A loose knife for a robotic mower; three hang under one spinning disc.
- Pivot: a fixed shoulder 5.7 mm across and 1.5 long, 85 mm from the disc's axis, under a screw head of 10 mm.
- The disc above has a radius of 98 mm. The tips must sweep a 110 mm radius when flung out.
- On hitting a stone, the knife must swing fully back and hide under the disc.
- 2500 rpm, in either direction by turns, so that wear is shared.
- Cuts grass daily with little power, in wet and sap, for weeks between changes.
- The owner replaces it, so it is also sold as a cheap spare.
- 300,000 a year, spares not counted.

Light blades cut grass with little power and do little harm to what they hit, so I take thin strip: 420 stainless, 0.61 mm, which can be hardened to hold an edge. Stamping suits 300,000 flat pieces; grinding follows hardening.

- **Size:** 35 x 18 mm. From the pivot it reaches 24.6 mm outward, which puts its corners on the 110 mm circle, and 10.4 mm the other way. Swung back, it lies within 96 mm of the axis, under the 98 mm disc.
- **Edges:** both long sides are ground at 15°, one for each direction of spin.
- **Hole:** 6 mm on the 5.7 mm shoulder, loose enough to swing with some dirt in it, and well covered by the 10 mm head.
- **Pull:** about 2.5 g at 92 mm radius and 262 rad/s gives 0.0025 x 0.092 x 262² = 16 N. That holds the blade out against grass and is slight for the steel round the hole.

The part in OpenSCAD (millimetres):

```openscad
// Blade. Its pivot is the origin; both long edges are ground.

$fn = 96;
eps = 0.01;

TIP_R = 110;
BLADE = [35, 18, 0.61];
BLADE_R = 85;
BLADE_BEVEL = 15;
BLADE_TIP = sqrt(pow(TIP_R, 2) - pow(BLADE[1] / 2, 2)) - BLADE_R;
BLADE_HOLE = 6;

long = BLADE[0];
wide = BLADE[1];
thick = BLADE[2];
reach = thick / tan(BLADE_BEVEL);

module blade() {
    difference() {
        translate([BLADE_TIP - long, 0, 0])
            rotate([90, 0, 90])
                linear_extrude(height = long)
                    polygon([
                        [-wide / 2, 0],
                        [wide / 2, 0],
                        [wide / 2 - reach, thick],
                        [-wide / 2 + reach, thick]
                    ]);
        translate([0, 0, -eps])
            cylinder(h = thick + 2 * eps, r = BLADE_HOLE / 2);
    }
}

blade();
```
